A leg of a motion platform swings a few degrees on this piece, which is fixed in the leg's foot block, where retaining compound fills the slip fit, and turns in two dry PTFE-lined bushes. From its middle, the block reaches 46 mm each way, with a 20 mm bore and a 6 mm upright pin through the centre; the bushes, also 20 mm, are held in self-aligning rings centred at 66.5 mm, and the collars outside them end at 85.5 mm. When the platform's brakes lock in mid-movement, each bush takes up to 13 kN across the shaft; the machine stands indoors, and 180 are needed a year.

Bending at the block's face decides the steel. The load acts 20.5 mm out, so 13,000 × 20.5 / 781 mm³ gives 340 MPa. C45 yields at about 305 MPa and would stay bent. 42CrMo4, bought quenched and tempered, yields at about 750, and needs no heat treatment after machining.

The lined bushes run dry and need a smooth, accurate face, so the bar is turned and then ground between centres to 19.96 mm over its whole length. One diameter serves block, bushes and collars.

At 188 mm long it stands 8.5 mm out of each collar. The 1 mm chamfers lead it into the bushes. The 6 mm cross hole is in the middle, 46 mm away from the section that bends most. The surface is blackened, which adds next to nothing to the fit.

CAD program (CadQuery, mm):

```python
"""Hinge shaft, drawn standing on end: its axis is Z, its middle is at the origin, and the upright pin's hole runs along X."""

import math
import cadquery as cq

TAN30 = math.tan(math.radians(30))
SHAFT_D, SHAFT_PLAY, SHAFT_L, SHAFT_EDGE, CENTRE_D = 20, 0.04, 188, 1, 4  # 20 f7, for ISO 3547 bushes
CROSS_PIN_D = 6


def half_section(*points):
    """The half section (radius, z) of a turned piece, to be revolved about Z."""
    return cq.Workplane("XZ").polyline(points).close()


r, end, edge = (SHAFT_D - SHAFT_PLAY) / 2, SHAFT_L / 2, SHAFT_EDGE
centre_depth = CENTRE_D / 2 / TAN30
shaft = half_section(
    (0, centre_depth - end),
    (CENTRE_D / 2, -end),
    (r - edge, -end),
    (r, edge - end),
    (r, end - edge),
    (r - edge, end),
    (CENTRE_D / 2, end),
    (0, end - centre_depth),
).revolve(360, (0, 0, 0), (0, 1, 0))
shaft = shaft.cut(cq.Workplane("YZ").circle(CROSS_PIN_D / 2).extrude(SHAFT_D, both=True))

result = shaft
```
